- The hollow leg of a moving hood is open on the side that faces the wet sheet. This part closes it, and can be taken off while the hood stays on.
- Datum: the leg's open edge, x = 0, counted into the leg; the machine's deck, z = 0.
- The leg's two walls are 1.5 mm sheet with inner faces 144 mm apart. Each has holes for M3 screws at x = 9, z = 14.5 and 110.5.
- The hood's arm begins at z = 130. The part moves along with the hood and must not touch the deck.
- Inside, a column starts at x = 6 and comes within 5.5 mm of the rear wall.
- Only the outside of the walls can be reached with a key.
- Solvent splashes; painted to match.
- Needed: 60 a year.

To come off without the hood, the part has to slip between the two walls from the open side. I fold a shallow channel from 1.5 mm DC01, 143.4 mm wide, which leaves 0.3 mm on each side for paint and welding errors.

Its face lies flush with the leg's edge, 4.5 mm in front of the column. It is 126 mm high, from 3 mm above the deck to 1 mm below the arm.

The flanges are 15 mm deep, enough for the screw line 9 mm in. They carry holes for press-in M3 nuts, so the screws go in from outside. A nut stands 1.5 mm off the flange and still clears the column by about 2 mm; a loose nut and spanner wouldn't fit there. The flanges also keep the thin face from drumming.

The part in CadQuery (millimetres):

```python
"""Leg cover.

The origin lies on the leg's open edge, midway between its walls, at the cover's lower edge: 3 mm above the deck.
The constants' heights (_Z) count from the floor, where the deck is at 350.
"""

import cadquery as cq

SHEET, BEND_R = 1.5, 1.5
HOOD_DEPTH = 147
HOOD_ARM_Z = 480
HOOD_LEG_X = 80
LEG_SCREW_X, LEG_SCREW_Z, LEG_COVER_Z, LEG_FLANGE = 89, (364.5, 460.5), 353, 15
LEG_GAP = 0.3
CLINCH = {3: (4.2, 6.3, 1.5), 4: (5.4, 7.9, 2)}  # shank, body, height

half = HOOD_DEPTH / 2 - SHEET - LEG_GAP
height = HOOD_ARM_Z - 1 - LEG_COVER_Z

inside = (
    cq.Workplane("XY", origin=(SHEET, 0, 0))
    .box(LEG_FLANGE, 2 * (half - SHEET), height, centered=(False, True, False))
    .edges("|Z and <X")
    .fillet(BEND_R)
)
holes = (
    cq.Workplane("XZ")
    .pushPoints([(LEG_SCREW_X - HOOD_LEG_X, z - LEG_COVER_Z) for z in LEG_SCREW_Z])
    .circle(CLINCH[3][0] / 2)
    .extrude(HOOD_DEPTH / 2, both=True)
)
cover = (
    cq.Workplane("XY")
    .box(LEG_FLANGE, 2 * half, height, centered=(False, True, False))
    .edges("|Z and <X")
    .fillet(BEND_R + SHEET)
    .cut(inside)
    .cut(holes)
)

result = cover
```
